- Job: the upper floor of a serving robot's chassis. It carries the body frame, two batteries and the shells. 100 a year.
- Datum: the robot's vertical axis and the deck's top face; -y is forward.
- Below: six 16 mm pillars, tapped M6, at (±160, -122), (±190, 85) and (±115, 245).
- Above: frame feet with M6 screws at x = ±135, y = -91, 25 and 141. Each end screw may be pulled with 550 N.
- Two 6.5 kg batteries, 77 mm wide, centred at (±53.5, 155). Their trays take M4 screws at y = 100 and 210; 25 mm straps pass under the deck.
- The lower shell surrounds the deck. Its inside is about 236 mm in front, 241 mm to each side and 313 mm behind. Its flange rests on the deck's rim, reaching in to y = -194 and 272.
- Eight M5 screws rise through deck and shells at (0, -211), (±150, -157), (±217, 39), (±150, 235) and (0, 289). The shells may shift 1.8 mm there.
- Cable grommets for 20 mm holes sit at (±97, 8). Air must pass upward.

The deck is a flat part full of holes, so I laser-cut it from 6.35 mm aluminium 6061-T6 and finish threads and countersinks in a jig. No forming tool is needed.

- The edge follows the shell with 2 mm to spare, so the shell drops over it.
- Frame and tray screws go into threads in the plate, since nuts underneath would be hard to reach. An M6 thread 6.35 mm long holds 550 N easily.
- The pillar screws are countersunk, because four of the six lie under the shell's flange.
- The eight shell holes are 9 mm. Around an M5 screw that leaves 2 mm each way, against 1.8 mm of movement.
- Slots of 32 x 7 mm lie right beside each battery, so the strap pulls straight down.
- A 140 mm square opening in front of the batteries lets air up.

The part in CadQuery (millimetres):

```python
"""Top deck. Its underside lies on z = 0, so the brief's datum, the top face, is at z = 6.35."""

import math
import cadquery as cq

SIDES = (1, -1)
CLEAR = {3: 3.4, 4: 4.5, 5: 5.5, 6: 6.6, 8: 9}  # clearance holes
SINK = 2.24  # head of an ISO 10642 screw, in diameters
SHELL_WALL = 4
HEM_Z, WAIST_Z = 22, 240
SKIRT_ROWS = {
    HEM_Z: (311, 311, 307, 299, 293, 293, 304, 334, 368, 387, 382, 371, 365),
    60: (319, 319, 315, 307, 300, 299, 310, 342, 377, 396, 390, 378, 372),
    120: (310, 309, 304, 294, 284, 280, 289, 333, 373, 388, 380, 367, 361),
    170: (288, 287, 283, 274, 265, 260, 265, 311, 356, 369, 362, 351, 346),
    210: (261, 261, 259, 255, 251, 248, 250, 282, 322, 337, 337, 333, 330),
    WAIST_Z: (238, 239, 240, 241, 241, 241, 245, 256, 277, 297, 311, 316, 316),
}
WAIST_HOLE = 9
WAIST_SCREWS = [(0, -211), *((s * x, y) for s in SIDES for x, y in ((150, -157), (217, 39), (150, 235))), (0, 289)]  # driven from below
SHOULDER_Y = 25
PLATE_T = 6.35
DECK_TOP = WAIST_Z - SHELL_WALL
PILLARS = [(s * x, y) for s in SIDES for x, y in ((160, -122), (190, 85), (115, 245))]
DECK_CABLES = [(s * 97, 8) for s in SIDES]
GROMMET_HOLE = 20
BATTERY_Y = 155
BATTERY_L = 77
BATTERY_GAP = 30
CRADLE_HOLES = [(0, s * 55) for s in SIDES]
STRAP_W = 25
STRAP_SLOT = 7
FRAME_X = 135
FOOT_L = 260
FOOT_HOLE_IN = 14


def between(knots, values, t):
    """The smooth curve through values at knots, read at t."""
    k = max(i for i in range(len(knots) - 1) if i == 0 or knots[i] <= t)
    rates = [(b - a) / (v - u) for a, b, u, v in zip(values, values[1:], knots, knots[1:])]
    inner = [(a * (w - v) + b * (v - u)) / (w - u) for a, b, u, v, w in zip(rates, rates[1:], knots, knots[1:], knots[2:])]
    slopes = [2 * rates[0] - inner[0], *inner, 2 * rates[-1] - inner[-1]]
    step = knots[k + 1] - knots[k]
    s = (t - knots[k]) / step
    return (1 - s) ** 2 * ((1 + 2 * s) * values[k] + s * step * slopes[k]) + s * s * ((3 - 2 * s) * values[k + 1] + (s - 1) * step * slopes[k + 1])


def set_in(ring, t, inset):
    """The section ring(t), drawn in within its own plane so that the skin through it lies inset deeper."""
    points, above, out = ring(t), ring(t + 1e-3), []
    up = (points[6] - points[0]).cross(points[12] - points[0]).normalized()
    for k, p in enumerate(points):
        along = points[(k + 1) % len(points)] - points[k - 1]
        outward = along.cross(up).normalized()
        out.append(p - outward * (inset / abs(along.cross(above[k] - p).normalized().dot(outward))))
    return out


def skirt_ring(z):
    """24 points round the skirt at height z, starting at the back."""
    radii = [between(list(SKIRT_ROWS), column, z) for column in zip(*SKIRT_ROWS.values())]
    return [cq.Vector(radii[abs(k)] * math.sin(k * math.pi / 12), -radii[abs(k)] * math.cos(k * math.pi / 12), z) for k in range(-12, 12)]


FOOT_HOLES = [(0, k * (FOOT_L / 2 - FOOT_HOLE_IN)) for k in (-1, 0, 1)]
FOOT_SCREWS = [(s * FRAME_X, SHOULDER_Y + y) for s in SIDES for _, y in FOOT_HOLES]
CRADLES = [(s * (BATTERY_L + BATTERY_GAP) / 2, BATTERY_Y) for s in SIDES]
CRADLE_SCREWS = [(x + u, y + v) for x, y in CRADLES for u, v in CRADLE_HOLES]
STRAP_SLOTS = [(x + s * (BATTERY_L + STRAP_SLOT) / 2, y) for x, y in CRADLES for s in SIDES]


def top_deck_blank():
    outline = [(p.x, p.y) for p in set_in(skirt_ring, DECK_TOP, SHELL_WALL + 2)]
    vent = cq.Workplane("XY", origin=(0, -70, 0)).rect(140, 140).extrude(PLATE_T).edges("|Z").fillet(30)
    return (
        cq.Workplane("XY")
        .spline(outline, periodic=True, parameters=list(range(len(outline) + 1)), makeWire=True)
        .extrude(PLATE_T)
        .cut(vent)  # lets air up into the torso
        .faces(">Z")
        .workplane(origin=(0, 0, 0))
        .pushPoints(STRAP_SLOTS)
        .slot2D(STRAP_W + STRAP_SLOT, STRAP_SLOT, 90)
        .cutThruAll()
        .pushPoints(WAIST_SCREWS)
        .hole(WAIST_HOLE)
        .pushPoints(DECK_CABLES)
        .hole(GROMMET_HOLE)
    )


DECK_THREADS = {6: FOOT_SCREWS, 4: CRADLE_SCREWS}

deck = top_deck_blank().faces(">Z").workplane(origin=(0, 0, 0))
for m, places in DECK_THREADS.items():
    deck = deck.pushPoints(places).hole(m)
deck = deck.pushPoints(PILLARS).cskHole(CLEAR[6], SINK * 6, 90)

result = deck
```
